The door of an 80 °C incubator is a steel pan, 565 × 721 mm inside, filled with 54 mm of foam that is glued to this part, the door's inner face, which closes the pan. From the door's centre, M4 screws come through the pan's top and bottom walls 200 mm to either side and through its side walls 238 mm up and down, all 11 mm behind the inner face; a 430 × 510 mm glass unit sits in the middle, pressed forward by adhesive foam tape, behind a 400 × 480 mm opening in the pan. A gasket with its centreline 273 mm to the sides and 327 mm up and down pushes with about 80 N, a switch plunger touches the face 350 mm down and 220 mm toward the latch, and the face is wiped with ethanol; 400 a year.

This is a wiped face that must seal, close a box and frame a window. It is a shallow pan of 1 mm 304, laser-cut and folded, left bare because ethanol and heat don't trouble it.

Outside it measures 564 × 720 mm, 0.5 mm less than the outer pan on every side, so it slides in without forcing. Its flat face runs out past the gasket's line and past the switch plunger, which would miss a smaller skin.

The 19 mm rim stiffens the edge and holds the screws' threads: eight 5.4 mm holes, 11 mm in, for hardened M4 clinch nuts, as 1 mm sheet is too thin to tap. The corners meet edge to edge and need no weld.

The window opening matches the pan's, 400 × 480 mm with 20 mm corners. It leaves a 15 mm border over the glass all round for the tape.

CAD program (FreeCAD, mm):

```python
"""Door skin, where it sits in the shut cabinet: x runs toward the latch, y forward from the cabinet's rear, z up from the ground.

The door's centre is at x = 0, z = MID; the inner face is at y = DOOR_IN and looks toward -y.
"""

import FreeCAD as App
import Part
from FreeCAD import Vector

UP = Vector(0, 0, 1)
RIGHT = Vector(1, 0, 0)
SIDES = (-1, 1)
T = 1.5
STAINLESS = 1
M4_CLINCH_HOLE = 5.4
FLOOR = 275
CEILING = 905
MID = (FLOOR + CEILING) / 2
DOOR = (568, 724)
DOOR_IN = 629
DOOR_HALF = DOOR[0] / 2
SKIN_PLAY = 0.5
WINDOW = (400, 480)
HINGE_Z = (MID - 238, MID + 238)
SKIN_ENDS = [Vector(s * 200, DOOR_IN + 11, MID + u * DOOR[1] / 2) for u in SIDES for s in SIDES]
SKIN_SIDES = [Vector(s * DOOR_HALF, DOOR_IN + 11, z) for s in SIDES for z in HINGE_Z]  # they close the door's box at the hinges


def holes(d, points, way=UP, reach=12):
    """Holes that reach to both sides of their points."""
    return [Part.makeCylinder(d / 2, 2 * reach, p - way * reach, way) for p in points]


def block(length, width, height, r):
    """A block that stands on z = 0, with its two bottom edges along y rounded."""
    box = Part.makeBox(length, width, height, Vector(-length / 2, -width / 2, 0))
    edges = [e for e in box.Edges if abs(e.CenterOfMass.y) < 1e-6 and abs(e.CenterOfMass.z) < 1e-6]
    return box.makeFillet(r, edges)


def bent(length, width, height, t):
    """A sheet bent up at both ends of its length. The inside radius is t."""
    inside = block(length - 2 * t, width, height, t)
    return block(length, width, height, 2 * t).cut(inside.translated(Vector(0, 0, t)))


def tray(length, width, height, t):
    """A pan that stands on z = 0. Closed corners meet edge to edge, unwelded."""
    parts = []
    for angle, a, b in ((0, length, width), (90, width, length)):
        sheets = [bent(a, b - 4 * t, height, t)]
        wall = b - 2 * t - 0.4
        for s in SIDES:
            corner = Vector(s * (a - t) / 2 - t / 2, -wall / 2, 2 * t)
            sheets.append(Part.makeBox(t, wall, height - 2 * t, corner))
        parts += [sheet.rotated(Vector(0, 0, 0), UP, angle) for sheet in sheets]
    return parts[0].multiFuse(parts[1:]).removeSplitter()


def slab(length, width, t, r):
    box = Part.makeBox(length, width, t, Vector(-length / 2, -width / 2, 0))
    return box.makeFillet(r, [e for e in box.Edges if abs(e.CenterOfMass.z - t / 2) < 1e-6])


skin = tray(*(size - 2 * (T + SKIN_PLAY) for size in DOOR), 19, STAINLESS)
skin = skin.cut(slab(*WINDOW, STAINLESS, 20))
upright = App.Placement(Vector(0, DOOR_IN, MID), App.Rotation(RIGHT, -90))
skin = skin.transformed(upright.toMatrix())

for hole in holes(M4_CLINCH_HOLE, SKIN_ENDS) + holes(M4_CLINCH_HOLE, SKIN_SIDES, RIGHT):
    skin = skin.cut(hole)

result = skin
Part.show(result)
```
